- Upright front end of a desktop engraver: carries one end of its rail and serves as connector panel. 10,000 a year.
- Datum: middle of the rail's end, x right, z up, seen from the front. The table is at z -63.
- Rail: 40 wide, 20 high, M5 threads at x ±10, z 0.
- Three rubber feet, 17 long, at x -83.5, 26.5 and 139.5; each puts 1 mm of rubber under the edge.
- Circuit board behind, M3 screws at x -39.5 and 10.5, z -19.5 and -48.5.
- Bodies coming through, all at z -34: power jack 10.5 x 9 at x -53.5; USB 11 x 12 at -24.5; RJ45 16.6 x 12.6 at 9.
- Two button stems, 3.8 across, at x 27.5, z -27.8 and -40.2.
- A 12 mm cable loom climbs the rear face at x -87.5 and is tied at z 5 and -9.
- Load: up to 18 N down and 1.3 N·m from an overhanging arm. Indoors.

Everything here lies in one plane, so I cut the plate by laser from 5 mm acrylic. Its 15 openings and two tie notches come in one pass, without a tool.

It spans x -94.5 to 150, which takes in the outer feet. The lower edge lies at z -62, and is relieved by 1 mm between the feet so that only the foot pads need to be straight. The top is level at z 15 as far as x 46, then slopes to z -23 at the right end.

The 1.3 N·m acts on two rail screws 20 mm apart, 65 N each. On 5 x 5 mm of hole wall that is 2.6 MPa, which acrylic carries easily.

The connector openings leave 0.45 to 1 mm round each body, and the buttons get 5.5 mm holes. For each loom tie there is a 3.6 mm hole on one side of the loom and a 1 mm deep notch in the plate's edge on the other. Two further 5 mm holes sit in the lower corners.

CAD program (CadQuery, mm):

```python
"""Front plate, drawn flat: y here is the brief's z. The rear face, against the rail's end, lies on z = 0, and the front face on z = 5."""

import cadquery as cq

PLATE = 5
HOLE_M3 = 3.6
HOLE_M5 = 5.3
CELL = 20
END_LEFT, END_RIGHT, END_TOP, END_BOTTOM, END_R = -94.5, 150, 15, -62, 3.5
END_KNEE, END_TIP = 46, -23
END_HOLES, END_HOLE_D = [(-82.5, -50.5), (138.5, -50.5)], 5
FEET_X = (-83.5, 26.5, 139.5)
FOOT_PAD = 21
RELIEF = 1
LOOM_D = 12
LOOM_X = -87.5
LOOM_TIES = (5, -9)
TIE_T = 1
MAIN_AT = (-16, -34)
MAIN_HOLES = [(u, v) for u in (-23.5, 26.5) for v in (-14.5, 14.5)]
JACK_AT, USB_AT, PORT_AT, BUTTONS_AT = (-37.5, 0), (-8.5, 0), (25, 0), [(43.5, 6.2), (43.5, -6.2)]
JACK_CUT, USB_CUT, PORT_CUT, BUTTON_HOLE = (12, 10), (13, 14), (18, 13.5), 5.5


def shifted(places, by):
    return [(x + by[0], y + by[1]) for x, y in places]


def end_plate():
    low, high = END_BOTTOM, END_BOTTOM + RELIEF
    edge = []
    for a, b in zip(FEET_X, FEET_X[1:]):  # the lower edge is relieved between the feet
        a, b = a + FOOT_PAD / 2, b - FOOT_PAD / 2
        edge += [(a, low), (a + 2, high), (b - 2, high), (b, low)]
    return (
        cq.Workplane("XY")
        .polyline([(END_LEFT, low), *edge, (END_RIGHT, low), (END_RIGHT, END_TIP), (END_KNEE, END_TOP), (END_LEFT, END_TOP)])
        .close()
        .extrude(PLATE)
        .edges("|Z and (<X or >X or >Y)")
        .fillet(END_R)
        .faces(">Z")
        .workplane(origin=(0, 0, 0))
        .rarray(CELL, CELL, 2, 1)
        .circle(HOLE_M5 / 2)
        .cutThruAll()
        .pushPoints(END_HOLES)
        .circle(END_HOLE_D / 2)
        .cutThruAll()
    )


plate = end_plate()
for at, size in ((JACK_AT, JACK_CUT), (USB_AT, USB_CUT), (PORT_AT, PORT_CUT)):
    x, y = shifted([at], MAIN_AT)[0]
    opening = cq.Workplane("XY").box(*size, PLATE, centered=(True, True, False)).edges("|Z").fillet(0.5)
    plate = plate.cut(opening.translate((x, y, 0)))

plate = (
    plate.faces(">Z")
    .workplane(origin=(0, 0, 0))
    .pushPoints(shifted(BUTTONS_AT, MAIN_AT))
    .circle(BUTTON_HOLE / 2)
    .cutThruAll()
    .pushPoints(shifted(MAIN_HOLES, MAIN_AT) + [(LOOM_X + (LOOM_D + TIE_T) / 2, z) for z in LOOM_TIES])
    .circle(HOLE_M3 / 2)
    .cutThruAll()
    .pushPoints([(END_LEFT, z) for z in LOOM_TIES])  # notches for the loom's ties
    .rect(2 * (LOOM_X - LOOM_D / 2 - END_LEFT), HOLE_M3)
    .cutThruAll()
)

result = plate
```
